We need the arm that carries one motor of a quadcopter. This hand: 40,000 a year.

Datum: the craft's centre; u runs out along the arm, v at 90° anticlockwise seen from above, mm.
- Two flat plates clamp it, the upper out to u = 50, the lower to 52. M3 bolts pass at (43, -3) and (27.3, -9.3).
- A 5.7 screw head hangs at (21.5, -2.1). With both bolts out, the arm must slide outwards past it.
- Other arms fill the neighbouring quarters. Near the centre, stay between the directions -50.7° and +39.3° from u.
- The motor, 25 across its base, stands on top at u = 214.6 with four M3 threads on a 19 circle, at 45° to u. A 5.7 screw head stands 1.25 proud of its base on the axis.
- Three 2.6 leads run along the top.

Thrust is 40 N upward; the motor may rise 3 at most. Every gram counts, and so does cost. Used outdoors.

Stiffness settles the material. The free length is 165 mm, and in a cheap laminate of 8 GPa even a solid arm would rise about 12 mm. Aluminium 6061-T6, 7.5 mm thick, tapering from 21 to 14 mm wide, holds it to about 2.2 mm, even with pockets.

Solid, it would weigh 82 g. Four pockets, 35 mm long and 6 mm deep, bring it to 62 g. They are cut from below, so the top stays flat for the leads. A 1.5 mm deck, 2 mm ribs and side walls of at least 2.5 mm remain. The highest stress is 49 MPa, where the second pocket begins. Blind pockets call for milling from plate.

The root is forked by a 6.5 mm slot, open towards the centre, so the arm draws out past the screw head. Its flanks stop 0.15 mm short of the quarter's borders. The end widens to a 23.5 mm pad that seats the motor's screw heads, with an 8 mm hole for the head on its axis.

The model, in build123d:

```python
"""Arm. Front left and rear right. Its forked root passes a stack screw's head, so it draws out once its two bolts are off."""

import math
from build123d import *

MOTOR_X, MOTOR_Y = 136, 166
ARM_ANGLE = math.degrees(math.atan2(MOTOR_Y, MOTOR_X))
ARM_REACH = math.hypot(MOTOR_X, MOTOR_Y)
M3_CLEAR = 3.2
ARM_T = 7.5
MID_POST = (24.5, 15.25)
STACK_PITCH = 30.5  # the standard flight stack square
STACK_HOLE = (STACK_PITCH / 2, STACK_PITCH / 2)
STACK_RELIEF_D = 6.5  # room for the stack screws' heads
ARM_ROOT_U, ARM_ROOT_W, ARM_NECK_U, ARM_NECK_W = 45, 21, ARM_REACH - 20, 14
PAD_W, PAD_SHOULDER, PAD_CORNER, PAD_TIP = 23.5, -9, 13, 22.5
ARM_BOLT_UV, ARM_GAP, FORK_TIP_U = (43, -3), 0.15, 5.5
POCKET_U, POCKET_PITCH, POCKET_RIB, POCKET_DEPTH, POCKET_R, POCKET_WIDTHS = 56, 37, 2, 6, 3, (8, 10, 10, 9)  # lightening pockets in the underside
MOTOR_PCD, SHAFT_RELIEF_D = 19, 8  # the 3115 motor's standard face, sold as 19 x 19: four M3, 19 between opposite holes


def turned(x, y, degrees):
    a = math.radians(degrees)
    return x * math.cos(a) - y * math.sin(a), x * math.sin(a) + y * math.cos(a)


def from_arm(u, v):
    """A point of the rear right arm, in the craft's x and y."""
    return turned(u, v, ARM_ANGLE)


def to_arm(x, y):
    return turned(x, y, -ARM_ANGLE)


def outline(corners):
    """A polygon of corners (x, y, radius)."""
    with BuildSketch() as shape:
        Polygon(*[c[:2] for c in corners], align=None)
        for x, y, r in corners:
            if r:
                fillet(shape.vertices().sort_by_distance((x, y, 0))[0], r)
    return shape.sketch


def both_sides(half):
    return half + [(x, -y, r) for x, y, r in reversed(half) if y]


MOTOR_HOLES = [turned(MOTOR_PCD / 2, 0, 45 + 90 * k) for k in range(4)]

root_x, root_y = MID_POST
blade = [(ARM_ROOT_U, ARM_ROOT_W / 2, 20), (ARM_NECK_U, ARM_NECK_W / 2, 10), (ARM_REACH + PAD_SHOULDER, PAD_W / 2, 4), (ARM_REACH + PAD_CORNER, PAD_W / 2 - 0.5, 5), (ARM_REACH + PAD_TIP, 0, 5)]
(u, v), r = to_arm(*STACK_HOLE), STACK_RELIEF_D / 2
fork = [(*from_arm(FORK_TIP_U, v - r), 1), (*from_arm(u + r, v - r), r - 0.25), (*from_arm(u + r, v + r), r - 0.25), (*from_arm(FORK_TIP_U, v + r), 1), (ARM_GAP, 7, 1.5)]
root = [(root_x + 6, root_y + 2.5, 8), (root_x + 4.5, root_y - 4, 3), (12, ARM_GAP, 3), *fork, (ARM_GAP, 15.5, 4)]
with BuildPart() as arm:
    extrude(outline(both_sides(blade) + [(*to_arm(x, y), r) for x, y, r in root]), ARM_T, dir=(0, 0, 1))
    with BuildSketch():
        with Locations(ARM_BOLT_UV, to_arm(*MID_POST), *[(ARM_REACH + u, v) for u, v in MOTOR_HOLES]):
            Circle(M3_CLEAR / 2)
        with Locations((ARM_REACH, 0)):
            Circle(SHAFT_RELIEF_D / 2)
    extrude(amount=ARM_T, mode=Mode.SUBTRACT)
    with BuildSketch():
        for k, width in enumerate(POCKET_WIDTHS):
            with Locations((POCKET_U + k * POCKET_PITCH, 0)):
                RectangleRounded(POCKET_PITCH - POCKET_RIB, width, POCKET_R, align=(Align.MIN, Align.CENTER))
    extrude(amount=POCKET_DEPTH, mode=Mode.SUBTRACT)

result = arm.part
```
